- Seals a motor's power cable where it leaves a small plastic hood.
- Datum: the cable's axis, 5 mm above the hood's rim.
- Cable: round, 7 mm jacket.
- Hood: 2 mm wall with a notch open below, 15 mm wide at the rim, 11 mm at the top and 10 mm high, top corners rounded by 2 mm. Behind the wall the room is 21 mm wide and 11.5 mm high.
- Underneath lies a flat rubber gasket. The hood is screwed down from above.
- A cable tie sits tight on the jacket just inside. When someone pulls the cable, the tie presses on this part, which must not slip out through the notch.
- It can be threaded on before the cable gets its plug.
- Oil mist, dust, up to 110 °C. 3,000 a year.

The part has two jobs, so it has two sections on one bore. A neck fills the notch and seals; a block behind the wall takes the pull.

The neck has the notch's own shape, made 0.5 mm larger on each flank and at the top: 16 mm wide at the foot, 12 at the top, 10.5 high. Screwing the hood down wedges it tight on cable and gasket alike. It is 2 mm long, as thick as the wall.

The block is 18 mm wide at the foot, 16 at the top and 4 mm thick. It laps the notch on both sides and above, so a pull on the tie ends in the hood's wall. At 12 mm high it is also squeezed by the hood's ceiling.

The 6.8 mm bore grips the jacket before anything is screwed down. Nitrile rubber resists the oil, but its common grades stand only about 100 °C in steady use; hotter, they harden and lose their squeeze. For 110 °C it must be a heat-resistant nitrile, rated for 120 °C or more. The mould parts at the block's back, which keeps flash off the sealing faces.

The part in FreeCAD (millimetres):

```python
"""Cable grommet. Round the cable along z, with y up: the block lies in the hood's room, the neck in its notch. Both are drawn as moulded, larger than they sit."""

import FreeCAD as App
import Part
from FreeCAD import Vector

HOOD_H = 13.5
HOOD_WALL = 2
CABLE_H = 5
OUTLET_W, OUTLET_TOP_W, OUTLET_H = 15, 11, 10  # the hood's notch wedges the grommet down on the gasket
GROMMET_L, GROMMET_W, GROMMET_BORE, GROMMET_SQUEEZE = 4, 18, 6.8, 0.5  # its block bears on the inside of the hood's wall


def trapezium(width, top_width, bottom, top, radius, z, length):
    """A prism along z from height z, with its two top corners rounded."""
    corners = [
        Vector(-width / 2, bottom, z),
        Vector(width / 2, bottom, z),
        Vector(top_width / 2, top, z),
        Vector(-top_width / 2, top, z),
    ]
    prism = Part.Face(Part.makePolygon(corners + corners[:1])).extrude(Vector(0, 0, length))
    top_corners = [e for e in prism.Edges if e.CenterOfMass.y > top - 0.01 and abs(e.CenterOfMass.x) > 0.01]
    return prism.makeFillet(radius, top_corners)


low, more = -CABLE_H, GROMMET_SQUEEZE
block = trapezium(GROMMET_W, GROMMET_W - 2, low, low + HOOD_H - HOOD_WALL + more, 1, -GROMMET_L, GROMMET_L)
neck = trapezium(OUTLET_W + 2 * more, OUTLET_TOP_W + 2 * more, low, low + OUTLET_H + more, 2, 0, HOOD_WALL)
bore = Part.makeCylinder(GROMMET_BORE / 2, GROMMET_L + HOOD_WALL + 2, Vector(0, 0, -GROMMET_L - 1))

result = block.fuse(neck).removeSplitter().cut(bore)
Part.show(result)
```
